The last piece of a drone's right wing tilts with its rotor, from 15° below forward to 105° up.

x outboard from the centreline; y aft, z up from the tilt axis.
- Wing: ends at x 1019; nose y -47, chord 151, 12.7 above and 8.7 below z -2.
- Stop pins: 2.5 across, 9 from the axis, up-forward and down-aft at 45°, reaching x 1022.
- Shaft: 10 across, in a metal hub at x 1025 to 1051, y -7.5 to 10.5, z ±7.5. Its screws, at x 1031 and 1045, y 6, turn from below.
- Rotor axis: x 1131, z 4.5. Motor mount on a face at y -46: 7.9 spigot, four 5 mm sleeves (±8 sideways, ±9.5 vertically), leads 10 inboard and 6.4 down.
- Driver's cover: outer half of a 36 tube, y -41 to 62; M2 screws at y -28 and 37, 68° above and below outboard.
- Lamp at y 95.
- 22 N thrust, 2.3 N m tilting. Rain. 200 yearly.

Wing panel, motor pod and hub pocket are one hollow piece of PA12, printed from powder. Split into moulded halves, it would need costly tools for 200 a year and a seam through the loaded pocket.

The panel has 1 mm walls and swells where it meets the 36 mm pod. The hub goes in from the pod's side and bears on a 5 mm thick wall at the root, so the tip cannot pull off even if the bond fails. The rectangular pocket passes on the tilting torque: 2.3 N m over 18 mm is about 130 N. A web ahead of the hub ties it to the pod.

Two arc slots, 3 wide and 3.5 deep, meet the stop pins just beyond the working range. The pod's nose is 2.5 mm thick, with holes for spigot, sleeves and leads. The pod's outer half is open for the cover, with thickened ribs where the screws' inserts go. A window brings the cables in, and a 6 mm hole in the web lets powder out of the leading edge.

The part in CadQuery (millimetres):

```python
"""Right wingtip. It is drawn with x outboard and mirrored at the end, so that in the result outboard is -x."""

import math
import cadquery as cq

SKIN_WALL = 1
TRAILING_EDGE = 1.1  # half thickness, two skins meet there
WING_ROWS = ((40, -61, 205, 15, 11), (300, -60, 201, 14.8, 10.8), (600, -56, 186, 14, 10), (850, -51, 167, 13.2, 9.2), (1020, -47, 151, 12.7, 8.7), (1131, -44, 138, 12, 8))  # x, nose y, chord, height above and below the seam
WING_SEAM = -2
TIP_X = 1020
POD_X = 1131
POD_Z = 4.5
TIP_BLEND = ((33, 0, 0), (25, 0.7, 0.2), (18, 2.5, 0.7), (11, 5, 1.5), (3, 6, 2.6))
TIP_HUB_X = 1038
TIP_HUB = ((-13, 13), (-7.5, 10.5), (-7.5, 7.5))
PINCH = (7, 6)
TILT, STOP_R, STOP_D, STOP_ANGLES = (-15, 105), 9, 2.5, (-45, 135)
POD_D, POD_WALL, POD_NOSE, POD_Y, COVER_Y, COVER_SCREWS_Y, COVER_SCREW_ANGLE = 36, 1.2, 2.5, (-46, 95), (-41, 62), (-28, 37), 68
TIP_MOTOR_SCREWS, TIP_LEAD, SLEEVE_D, COWL_SPIGOT = ((8, 0), (-8, 0), (0, 9.5), (0, -9.5)), (-10, -6.4), 5, (8, 5)
POD_R = POD_D / 2


def cuboid(xs, ys, zs):
    return cq.Workplane("XY", origin=(xs[0], ys[0], zs[0])).box(xs[1] - xs[0], ys[1] - ys[0], zs[1] - zs[0], centered=False)


def both(v):
    return (-v, v)


def pair(x, y=0):
    return [(v, y) for v in both(x)]


def even(rows, count):
    """Rows at even steps, on curves through the given ones that never overshoot them."""
    steps = [math.hypot(b[0] - a[0], max(abs(v - u) for u, v in zip(a[1:4], b[1:4]))) for a, b in zip(rows, rows[1:])]
    rates = [[(v - u) / h for u, v in zip(a, b)] for a, b, h in zip(rows, rows[1:], steps)]
    slopes = [rates[0], *([2 * p * q / (p + q) if p * q > 0 else 0 for p, q in zip(a, b)] for a, b in zip(rates, rates[1:])), rates[-1]]
    out = []
    for i in range(count):
        s, k = i * sum(steps) / (count - 1), 0
        while k < len(steps) - 1 and s > steps[k]:
            s, k = s - steps[k], k + 1
        t, h = s / steps[k], steps[k]
        out.append(tuple((1 + 2 * t) * (1 - t) ** 2 * a + t * (1 - t) ** 2 * h * p + t * t * (3 - 2 * t) * b + t * t * (t - 1) * h * q
                         for a, b, p, q in zip(rows[k], rows[k + 1], slopes[k], slopes[k + 1])))
    return tuple(out)


def between(table, x):
    """The row at x, straight between its neighbours."""
    k = min(max(sum(r[0] <= x for r in table), 1), len(table) - 1)
    a, b = table[k - 1], table[k]
    return tuple(u + (v - u) * (x - a[0]) / (b[0] - a[0]) for u, v in zip(a, b))


def foil(chord, up, down, tail=TRAILING_EDGE, wall=0.0, count=14):
    """Points (along the chord, height) of an aerofoil from its lower tail round the nose; with a wall, of the room in it."""
    shape = lambda u: 2.969 * u ** 0.5 - 1.26 * u - 3.516 * u ** 2 + 2.843 * u ** 3 - 1.036 * u ** 4
    sides = []
    for high, way in ((down, -1), (up, 1)):
        at = lambda u: cq.Vector(chord * u, (high - 0.3 * tail) * shape(u) + tail * u)
        points = []
        for k in range(1, count + 1):
            u = (k / count) ** 2 * min(1, 1 - wall / chord)
            ahead = (at(u + 1e-6) - at(u - 1e-6)).normalized()
            points.append(at(u) + cq.Vector(ahead.y, -ahead.x) * wall)
        sides.append([(p.x, way * p.y) for p in points])
    return [*sides[0][::-1], (wall, 0), *sides[1]]


def span_plane(x):
    return cq.Workplane("YZ", origin=(x, 0, 0))


def wing_wire(x, wall=0.0, above=0.0, below=0.0):
    """The wing's section at x; above and below thicken it."""
    _, nose, chord, up, down = between(even(WING_ROWS, 200), x)
    points = [(nose + y, WING_SEAM + z) for y, z in foil(chord, up + above, down + below, wall=wall)]
    return span_plane(x).spline(points, parameters=list(range(len(points)))).close().val()


def wing_body(x0, x1, wall=0.0):
    count = max(round((x1 - x0) / 110), 2)
    return cq.Solid.makeLoft([wing_wire(x0 + (x1 - x0) * k / count, wall) for k in range(count + 1)])


def pod_plane(y):
    """A plane across the pod, centred on its axis; it faces the nose."""
    return cq.Workplane("XZ", origin=(POD_X, y, POD_Z))


def polar(r, a):
    return (r * math.cos(math.radians(a)), r * math.sin(math.radians(a)))


def sector(plane, r0, r1, a0, a1):
    mid = (a0 + a1) / 2
    return (
        plane.moveTo(*polar(r0, a0))
        .threePointArc(polar(r0, mid), polar(r0, a1))
        .lineTo(*polar(r1, a1))
        .threePointArc(polar(r1, mid), polar(r1, a0))
        .close()
    )


def slot_arc(plane, r, d, a0, a1):
    """A slot of width d with round ends, bent along an arc."""
    mid, r0, r1 = (a0 + a1) / 2, r - d / 2, r + d / 2
    (x0, y0), (x1, y1) = polar(r, a0), polar(r, a1)
    (u0, v0), (u1, v1) = polar(d / 2, a0 - 90), polar(d / 2, a1 + 90)
    return (
        plane.moveTo(*polar(r0, a0))
        .threePointArc(polar(r0, mid), polar(r0, a1))
        .threePointArc((x1 + u1, y1 + v1), polar(r1, a1))
        .threePointArc(polar(r1, mid), polar(r1, a0))
        .threePointArc((x0 + u0, y0 + v0), polar(r0, a0))
        .close()
    )


def make_left_wingtip():
    inner = POD_R - POD_WALL
    hub_x, hub_y, hub_z = TIP_HUB
    sections = (*((TIP_X + 17 * k, 0, 0) for k in range(5)), *((POD_X - d, a, b) for d, a, b in TIP_BLEND))
    tip = (
        cq.Workplane(obj=cq.Solid.makeLoft([wing_wire(x, above=up, below=down) for x, up, down in sections]))
        .cut(cq.Workplane(obj=wing_body(TIP_X + 1.5, POD_X - 6, SKIN_WALL)))
        .union(pod_plane(POD_Y[1]).circle(POD_R).extrude(POD_Y[1] - POD_Y[0]))
    )

    # the pocket for the hub, which goes in from the pod and bears on the root wall; the web to the pod, and the boss for the stop slots
    inside = (
        cuboid((TIP_X + 1, TIP_HUB_X + hub_x[1]), (hub_y[0] - 2, hub_y[1] + 2), both(15))
        .union(cuboid((TIP_X + 1, POD_X - 12), (hub_y[0] - 1.5, hub_y[0]), both(15)))
        .union(cuboid((TIP_X + 1, TIP_X + 5), both(13), both(15)))
        .intersect(cq.Workplane(obj=wing_body(TIP_X + 0.5, POD_X - 9, SKIN_WALL / 2)))
    )
    tip = tip.union(inside)
    tip = tip.cut(cuboid((TIP_HUB_X + hub_x[0], POD_X), *((a - 0.15, b + 0.15) for a, b in (hub_y, hub_z))))
    tip = tip.cut(span_plane(TIP_X - 1).circle(10.3 / 2).extrude(TIP_HUB_X - TIP_X + 1))
    tip = tip.cut(cq.Workplane("XZ", origin=(POD_X - 50, 0, 0)).circle(6 / 2).extrude(3 - hub_y[0]))  # lets the powder out of the nose
    tip = tip.cut(cq.Workplane(obj=cq.Solid.makeCone(5.8, 5.1, 0.7, cq.Vector(TIP_X, 0, 0), cq.Vector(1, 0, 0))))
    tip = tip.cut(
        cq.Workplane("XY", origin=(TIP_HUB_X, 0, hub_z[0])).pushPoints(pair(*PINCH)).circle(6.2 / 2).extrude(-15 - hub_z[0])
    )  # the heads of the hub's two screws
    for a in STOP_ANGLES:
        tip = tip.cut(slot_arc(span_plane(TIP_X - 1), STOP_R, STOP_D + 0.5, a + TILT[0] - 1, a + TILT[1] + 1).extrude(4.5))

    # the pod: open on its outer side for the cover, and at the back for the lamp
    tip = tip.cut(pod_plane(POD_Y[1] + 1).circle(inner).extrude(POD_Y[1] + 1 - POD_Y[0] - POD_NOSE))
    tip = tip.cut(pod_plane(POD_Y[1] + 5).circle(POD_R + 0.3).extrude(5))
    for y in COVER_SCREWS_Y:
        for a0, a1 in ((COVER_SCREW_ANGLE - 10, 115), (-115, 10 - COVER_SCREW_ANGLE)):
            tip = tip.union(sector(pod_plane(y), inner - 3.1, inner + 0.5, a0, a1).extrude(4, both=True))
    tip = tip.cut(sector(pod_plane(COVER_Y[1]), inner - 0.1, POD_R + 2, -90, 90).extrude(COVER_Y[1] - COVER_Y[0]))
    for y in COVER_SCREWS_Y:
        for a in both(COVER_SCREW_ANGLE):
            (x, z), (out_x, out_z) = polar(POD_R, a), polar(1, a)
            seat = cq.Plane(origin=(POD_X + x, y, POD_Z + z), xDir=(0, 1, 0), normal=(out_x, 0, out_z))
            tip = tip.cut(cq.Workplane(seat).circle(3 / 2).extrude(-5))
    tip = tip.cut(
        pod_plane(POD_Y[0] - 1)
        .circle((COWL_SPIGOT[0] + 0.1) / 2)
        .pushPoints([TIP_LEAD])
        .circle(5 / 2)
        .pushPoints(TIP_MOTOR_SCREWS)
        .circle((SLEEVE_D + 0.1) / 2)
        .extrude(-5)
    )
    return tip.cut(cuboid((POD_X - 24, POD_X - 12), (8, 40), (-3.5, 4.5)).edges("|X").fillet(3.5))  # the cable's way into the pod


piece = make_left_wingtip()

result = piece.mirror("YZ")
```
